This deck carries the stacker's drive unit and both batteries. Datum is the steering axis, x forward, y left.

It joins a bulkhead at x = -211 and side plates at y = ±389.8. Two 12.7 mm webs stand under it, inner faces at y = ±150, up to x = 163. A charging bracket hangs under its front edge, front face at x = 216. The shell's inside is at x = 232, with 52 mm corners.

The drive unit is lowered in from above. Its 276 mm gear is on the axis, its 60 mm pinion at (116.5, 112.5). Its mounting plate takes M12 screws at (±168, ±140), reaching 16 mm down. The wheel pushes up with 6.2 kN.

Battery trays, 37 kg each loaded, take M4 screws at x = -175 and 125, y = ±247 and ±347. Cable runs 25 mm wide rise at x = 189, y = -334, -232, 214 and 334, and a sensor lead at (-195, 90). Sixty a year.

One S355 plate, 19.05 mm thick, is welded to bulkhead, webs and side plates. The thickness gives the M12 screws their full 16 mm of thread, with no nuts underneath. These screws sit 10 mm from the webs' inner faces, so the wheel's load passes almost directly into the webs.

The central hole is 292 mm. The 276 mm gear passes with 8 mm all round, and 4 mm of plate remains between this hole and each web. An 80 mm hole runs into it for the pinion, with 10 mm all round, so the drive unit can be lowered in complete. The pinion's hole reaches 2.5 mm over the left web.

The four cable runs get 32 mm notches that are open at the front. At three of them cables are laid in with their plugs on; at y = 214 the charging bracket stands in front, and they are threaded up behind it. The sensor lead has a 14 mm hole. Front corners have a 40 mm radius to stay inside the shell.

Tray threads are blind, 11 mm deep. The plate is plasma-cut, then drilled and tapped after welding, so that distortion doesn't shift the threads.

The part in CadQuery (millimetres):

```python
"""Shelf. Carries the drive unit and the batteries.
Here the steering axis stands at x = 335, y = 0, and the plate's underside is z = 0."""

from math import cos, radians, sin
import cadquery as cq

SKIN_T = 3.04
FRAME_T = 9.53
PLATE_T = 12.7
HEAVY_T = 19.05
PITCH = {3: 0.5, 4: 0.7, 5: 0.8, 6: 1, 8: 1.25, 10: 1.5, 12: 1.75, 16: 2, 20: 2.5}
BODY_L = 570
BODY_W = 810
SIDE_Y = BODY_W / 2
SHELL_PLAY = 2.66
RAIL_X = -22
RAIL_D = 114.3
RAIL_FRONT = RAIL_X + RAIL_D
FRAME_Y = SIDE_Y - SKIN_T - SHELL_PLAY
INNER_Y = FRAME_Y - FRAME_T
BULK_X = RAIL_FRONT + HEAVY_T
BULK_FRONT = BULK_X + PLATE_T
SHELF_END = BODY_L - HEAVY_T
SHELF_HOLE, PINION_ROOM = 292, 80
LEAD_HOLES, LEAD_HOLE_D, LIMIT_LEAD = [(524, -232), (524, 214), (524, -334), (524, 334)], 32, (140, 90)
DRIVE_X = 335
MODULE = 3
RING_TEETH = 90
PINION_TEETH = 18
CENTRES, PINION_ANGLE = MODULE * (RING_TEETH + PINION_TEETH) / 2, 44
DRIVE_HOLES = [(x, y) for x in (-168, 168) for y in (-140, 140)]
BATTERY_Y = 297
TRAY_HOLES = [(x, y) for x in (160, 460) for y in (-50, 50)]
SIDES = (-1, 1)


def blind_threads(body, size, points, depth, spare=3):
    """Tapped holes with their tap drill some pitches deeper."""
    return (
        body.faces(">Z").workplane(origin=(0, 0, 0))
        .pushPoints(points).hole(size, depth)
        .pushPoints(points).hole(round(size - PITCH[size], 1), depth + spare * PITCH[size])
    )


PINION_AT = (CENTRES * cos(radians(PINION_ANGLE)), CENTRES * sin(radians(PINION_ANGLE)))
TRAY_SCREWS = [(x, side * BATTERY_Y + y) for side in SIDES for x, y in TRAY_HOLES]

shelf = (
    cq.Workplane("XY")
    .box(SHELF_END - BULK_FRONT, 2 * INNER_Y, HEAVY_T, centered=(False, True, False))
    .translate((BULK_FRONT, 0, 0))
    .edges("|Z and >X").fillet(40)
    .faces(">Z").workplane(origin=(0, 0, 0))
    .pushPoints([(DRIVE_X, 0)]).hole(SHELF_HOLE)
    .pushPoints([(DRIVE_X + PINION_AT[0], PINION_AT[1])]).hole(PINION_ROOM)
    .pushPoints([LIMIT_LEAD]).hole(14)
    .pushPoints([(DRIVE_X + x, y) for x, y in DRIVE_HOLES]).hole(12)
)

for x, y in LEAD_HOLES:
    start = x - LEAD_HOLE_D / 2
    lead_slot = (
        cq.Workplane("XY")
        .box(BODY_L + LEAD_HOLE_D - start, LEAD_HOLE_D, HEAVY_T, centered=(False, True, False))
        .edges("|Z").fillet(15)
        .translate((start, y, 0))
    )
    shelf = shelf.cut(lead_slot)

shelf = blind_threads(shelf, 4, TRAY_SCREWS, 11)

result = shelf
```
